Inside a robot's cast foot, a small circuit board with five AA cells keeps the position count alive. The board enters from below on a carrier, which also closes the opening.

- Recess in the foot's underside: 74 x 152 mm, 5 mm deep. Nothing may stand out of it, as the foot rests on a flat plate.
- Opening: 82 x 132 mm. Lengthwise it is centred on the recess, whose floor is a ledge 10 mm wide at each end. Across, it reaches 3 mm beyond the recess towards the robot's upright axis, and 5 mm on the other side, where its corners are rounded by 6.5 mm.
- Four M3 threads in the recess's floor, at ±26 and ±71 mm from its centre. Button heads are 1.65 mm high.
- Board: 66 x 116 mm, on four clinched standoffs at ±28.5 and ±53.5 mm. They are 4.2 mm thick and 6 mm long, measured from the carrier's underside.
- The cells are changed from elsewhere, so the carrier stays in place for years.
- 100 pieces a year, in a dry room.

A light board and a shallow recess call for a plain sheet: steel DC01, 1.5 mm thick, laser cut and zinc plated.

On the ledges its outline is that of a sheet of 72 x 150 mm, which leaves 1 mm all round in the cast recess. The opening is wider than the recess, though, so a plain rectangle would not close it: slots of 4 mm and 6 mm would stay open along its long sides. Between the ledges, over 130 mm of its length, the sheet therefore reaches 3 mm further towards the robot's axis and 5 mm further on the other side, with the outer corners there rounded by 5 mm. That leaves about 1 mm here too. Sheet and screw head together take 1.5 + 1.65 = 3.15 mm of the 5 mm depth, so the heads stay 1.85 mm clear of the plate below.

The four screw holes are 3.4 mm for M3. The four standoff holes are reamed to 4.2 mm, because a clinched shank holds only in a hole of the right size. Steel suits that joint as well. No hole needs a thread and no edge a fold, so the tray goes from laser to reaming, tumbling and plating.

CAD program (OpenSCAD, mm):

```openscad
// Battery tray. x = 0 is the robot's upright axis, 98 mm from the recess's centre; z = 0 is the tray's underside.

$fn = 96;

CLEAR_M3 = 3.4;

function grid(xs, ys) = [for (y = ys, x = xs) [x, y]];
function both(size) = [-size, size];

TRAY_X = 98;
TRAY_W = 72;
TRAY_L = 150;
TRAY_T = 1.5;
TRAY_CORNER = 5;
TRAY_MIDDLE = [3, 5, 130, 5];  // between the ledges: further reach towards the axis and away from it, length, outer corners
TRAY_BOLTS = grid([TRAY_X - 26, TRAY_X + 26], both(TRAY_L / 2 - 4));
BOARD_W = 66;
BOARD_L = 116;
STANDOFF_D = 4.2;
BOARD_BOLTS = grid(both(BOARD_W / 2 - 4.5), both(BOARD_L / 2 - 4.5));

module holes(points, d) {
    for (p = points)
        translate(p) circle(d = d);
}

module tray_outline() {
    translate([TRAY_X, 0])
        offset(r = TRAY_CORNER)
            square([TRAY_W - 2 * TRAY_CORNER, TRAY_L - 2 * TRAY_CORNER], center = true);
}

// Between the ledges the tray fills the opening, which is wider than the recess.
module tray_middle() {
    inward = TRAY_MIDDLE[0];
    outward = TRAY_MIDDLE[1];
    length = TRAY_MIDDLE[2];
    corner = TRAY_MIDDLE[3];
    hull() {
        translate([TRAY_X - TRAY_W / 2 - inward, -length / 2])
            square([TRAY_W + inward + outward - corner, length]);
        for (y = both(length / 2 - corner))
            translate([TRAY_X + TRAY_W / 2 + outward - corner, y])
                circle(r = corner);
    }
}

module battery_tray() {
    linear_extrude(TRAY_T)
        difference() {
            union() {
                tray_outline();
                tray_middle();
            }
            holes(TRAY_BOLTS, CLEAR_M3);
            translate([TRAY_X, 0]) holes(BOARD_BOLTS, STANDOFF_D);
        }
}

battery_tray();
```
